An operator in wet gloves locks a 20 mm sliding rod by turning this part a fraction of a turn.

- It screws onto a fixed aluminium nose with an outside thread M30 x 1.5, 9 mm long.
- A slit cone ring, 24.5 mm outside, lies round the rod and stands 4 mm out of the nose. The part must push it in squarely.
- The rod slides through without touching.
- A hand lever, 8 mm thick, stands out radially. It has an M6 stud, 8 mm long, and needs a flat seat for its shoulder. The stud must not reach the nose's thread. Hand force is up to 50 N at its end, 30 mm out.
- Room: 60 mm across and 20 mm along the rod.
- Grit and water; 200 a year.

Brass runs on an aluminium thread without galling and itself stands the wet. But where water lies between the two, the aluminium corrodes and can jam the thread, so the thread needs waterproof grease at assembly, and fresh grease each time the collar is taken off for cleaning. C360 turns freely. So this is a turned cup, 48 mm across and 14 mm long, large enough to hold in a glove.

Its end wall, 2.5 mm thick, pushes the cone ring. The hole in that wall is 21.5 mm, which clears the rod by 0.75 mm all round and still covers most of the ring's face. The M30 thread fills the open 9.2 mm of the cup, and 7.5 mm of it engages when the ring stands 4 mm proud.

The lever's M6 hole goes in at half length. A 9 mm spot face, 23.5 mm from the axis, gives its shoulder a flat seat, so the seat takes the 1.5 N m of the hand and not the thread alone. The stud's tip then ends 15.5 mm from the axis, 0.5 mm clear of the nose.

CAD program (FreeCAD, mm):

```python
"""Lock collar."""

import FreeCAD as App
import Part
from FreeCAD import Vector

BRACKET_D = 30
COLLAR_D, COLLAR_T, COLLAR_WALL = 48, 14, 2.5
LEVER_SEAT = COLLAR_D / 2 - 0.5
LEVER_SEAT_D = 9


def half_section(*outlines):
    """The face to revolve about Z."""
    points = [Vector(d / 2, 0, z) for outline in outlines for d, z in outline]
    points = [p for k, p in enumerate(points) if p != points[k - 1]]
    return Part.Face(Part.makePolygon(points + points[:1]))


EDGE = 0.8
LOCK_COLLAR = [
    (21.5, 0),
    (COLLAR_D - 2 * EDGE, 0),
    (COLLAR_D, EDGE),
    (COLLAR_D, COLLAR_T - EDGE),
    (COLLAR_D - 2 * EDGE, COLLAR_T),
    (BRACKET_D, COLLAR_T),
]
COLLAR_THREAD = 9.2
LOCK_COLLAR_BORE = [
    (21.5, 0),
    (21.5, COLLAR_WALL),
    (BRACKET_D - 1.5, COLLAR_WALL),
    (BRACKET_D - 1.5, COLLAR_T - COLLAR_THREAD),
    (BRACKET_D, COLLAR_T - COLLAR_THREAD),
    (BRACKET_D, COLLAR_T),
]

part = half_section(LOCK_COLLAR, LOCK_COLLAR_BORE[::-1]).revolve(Vector(0, 0, 0), Vector(0, 0, 1), 360)

lever = Vector(LEVER_SEAT, 0, COLLAR_T / 2)
seat = Part.makeCylinder(LEVER_SEAT_D / 2, 1, lever, Vector(1, 0, 0))
hole = Part.makeCylinder(6 / 2, LEVER_SEAT / 2, lever, Vector(-1, 0, 0))

result = part.cut(seat).cut(hole).removeSplitter()
Part.show(result)
```
